The wearer of a walking exoskeleton leans on two cushions fixed to an aluminium back plate. A cover is wanted for the bare metal round the upper cushion and beside the top of the lower one.

Heights are from the hip axis, widths from the middle of the back, and both sides are alike.
- Upper cushion: half width 80 at height 282, narrowing to 50 at 364, with an arched top; 28 thick.
- Lower cushion: half width 98, top at height 256; 28 thick.
- Plate edge to hide: half width 127 at heights 230 to 262, 120 at 299, 82 at 334, 50 at 386. At heights 359 to 377 a lug for a carrying handle reaches out to half width 102. It stays bare, since the handle's screws go in from its front.
- The plate is 6.35 thick, with M5 threads at (±45, 374) and (±108, 288). Nothing may stand out behind it.
- The cover must stay at least 10 below the cushions' faces, and have no sharp edge toward the wearer.

Quantity: 25 a year, used indoors.

The cover carries no load, so a thin shell in printed PA12 does. At 25 a year a mould would not pay for this outline.

It is 15 mm high, which keeps it 13 mm below the cushions, with 2.2 mm walls and a 2 mm radius round its front edge. The outline runs about 2 mm past the plate's edge, 1.5 mm at the screws' seats, and so hides it, all but the handles' lugs. Two legs reach down beside the lower cushion, 3 mm clear.

The window for the upper cushion is also 3 mm clear all round. Its rim is bevelled by 5 mm, so the cushion can bulge when leaned on without meeting a corner.

Each of the four screws sits in a scallop that opens to the outer edge. Its seat is solid and 7.8 mm thick. A 14 mm M5 screw then reaches 6.2 mm into the 6.35 mm plate and does not come through, and its head stays below the front face.

The 2 mm radius follows the scallops too. If they were cut after it, their rims and the outer edges of their seats would be square and face the wearer, which the brief forbids. For the same reason the corners where a scallop meets the outline are rounded by 3 mm. Each seat's outer edge lies 0.5 mm inside the outline and is rounded by 1 mm.

The model, in CadQuery:

```python
"""Back shell."""

import math
import cadquery as cq

SHELL_HALF = ((101, 259, 8), (101, 224, 2.5), (129, 224, 10), (129, 262, 20), (122, 300, 12), (84, 335, 62), (53, 388, 14))
SHELL_H, SHELL_WALL, SHELL_R, SHELL_SCREWS, SHELL_SEAT = 15, 2.2, 2, ((45, 374), (108, 288)), 7.8
SHELL_SCALLOPS = ((18, 55, 6), (28, 20, 4))  # each screw lies in a scallop that is open to the edge: width, the way it opens, and the outline's corner that it takes
SHELL_MOUTH, SHELL_SEAT_EDGE = 3, (0.5, 1)  # radius where a scallop meets the outline; the seats' outer edge: how far inside the outline, and its radius
SHELL_RIM = (3, 5)  # round the top cushion: gap, and the bevel's width and depth
TOP_CUSHION = ((80, 282, 20), (50, 364, 66))
CLEAR = {3: 3.4, 4: 4.5, 5: 5.5, 6: 6.6, 8: 9}
SIDES = (-1, 1)


def polar(r, angle):
    return r * math.cos(math.radians(angle)), r * math.sin(math.radians(angle))


def swung(points, angle):
    """The corners turned about the origin."""
    c, s = polar(1, angle)
    return [(c * x - s * y, s * x + c * y, *r) for x, y, *r in points]


def both_sides(half):
    """The corners of one side, and their reflections in X in the opposite order."""
    return [*half, *((-x, y, *r) for x, y, *r in reversed(half))]


def turn_at(before, corner, after):
    """The ways into and out of a corner, and its angle, positive to the left."""
    at = cq.Vector(corner[:2])
    a, b = (at - cq.Vector(before[:2])).normalized(), (cq.Vector(after[:2]) - at).normalized()
    return a, b, math.atan2(a.cross(b).z, a.dot(b))


def left_of(way):
    return cq.Vector(-way.y, way.x)


def moved_corner(before, corner, after, by):
    a, b, angle = turn_at(before, corner, after)
    at = cq.Vector(corner[:2]) + (left_of(a) + left_of(b)) * (by / (1 + a.dot(b)))
    return (at.x, at.y, max(corner[2] - math.copysign(1, angle) * by, 0)) if len(corner) > 2 else (at.x, at.y)


def inset(points, by):
    """An anticlockwise outline, moved inward."""
    return [moved_corner(points[k - 1], p, points[(k + 1) % len(points)], by) for k, p in enumerate(points)]


def sketch(points, z=0):
    """The closed wire through the corners at height z; a third number rounds its corner."""
    runs = []
    for k, corner in enumerate(points):
        at, r = cq.Vector(corner[:2]), corner[2] if len(corner) > 2 else 0
        a, b, angle = turn_at(points[k - 1], corner, points[(k + 1) % len(points)])
        reach = r * math.tan(abs(angle) / 2)
        crown = at + (b - a).normalized() * (r / math.cos(angle / 2) - r) if reach else at
        runs.append((at - a * reach, crown, at + b * reach))
    last = runs[-1][2]
    path = cq.Workplane("XY", origin=(0, 0, z)).moveTo(last.x, last.y)
    for start, crown, end in runs:
        if (start - last).Length > 1e-6:
            path = path.lineTo(start.x, start.y)
        if (end - start).Length > 1e-6:
            path = path.threePointArc((crown.x, crown.y), (end.x, end.y))
        last = end
    return path.close()


def prism(points, start, end):
    """Sketches the corners and extrudes them from start to end along Z."""
    return sketch(points, start).extrude(end - start)


def mirrored(spots):
    return [(s * x, y) for x, y in spots for s in SIDES]


def scalloped():
    """The outline above the seats: round each screw, a scallop takes the place of a corner."""
    outline, half = both_sides(SHELL_HALF), list(SHELL_HALF)
    for (x, y), (wide, angle, k) in zip(SHELL_SCREWS, SHELL_SCALLOPS):
        r, across, corner = wide / 2, cq.Vector(*polar(1, angle + 90)), cq.Vector(outline[k][:2])
        mouth = []
        for s, beside in zip(SIDES, (outline[k - 1], outline[k + 1])):  # where the scallop's two sides cross the outline
            way = cq.Vector(beside[:2]) - corner
            at = corner + way * ((s * r - (corner - cq.Vector(x, y)).dot(across)) / way.dot(across))
            mouth.append((at.x, at.y, SHELL_MOUTH))
        end = [(x + a, y + b, r) for a, b in swung([(-r, -r), (-r, r)], angle)]
        half[k:k + 1] = [mouth[0], *end, mouth[1]]
    return both_sides(half)


def shell_window(body, wall):
    """Cuts the top cushion's window with its bevel, larger by a wall."""
    gap, bevel = SHELL_RIM
    window = inset(both_sides(TOP_CUSHION), -gap - wall)
    rims = [sketch(inset(window, -out), SHELL_H - wall / 2 - bevel + out).val() for out in (0, bevel)]
    return body.cut(prism(window, 0, SHELL_H)).cut(cq.Workplane(obj=cq.Solid.makeLoft(rims, True)))


outline, front = both_sides(SHELL_HALF), scalloped()

room = shell_window(prism(inset(front, SHELL_WALL), 0, SHELL_H - SHELL_WALL), SHELL_WALL)

# they fill the foot of the scallops
step, edge_r = SHELL_SEAT_EDGE
seats = prism(inset(outline, step), 0, SHELL_SEAT).faces(">Z").edges().fillet(edge_r)

shell = prism(front, 0, SHELL_H).faces(">Z").edges().fillet(SHELL_R).union(seats)
shell = shell_window(shell, 0).cut(room)
bores = cq.Workplane("XY").pushPoints(mirrored(SHELL_SCREWS)).circle(CLEAR[5] / 2).extrude(SHELL_SEAT)

result = shell.cut(bores)
```
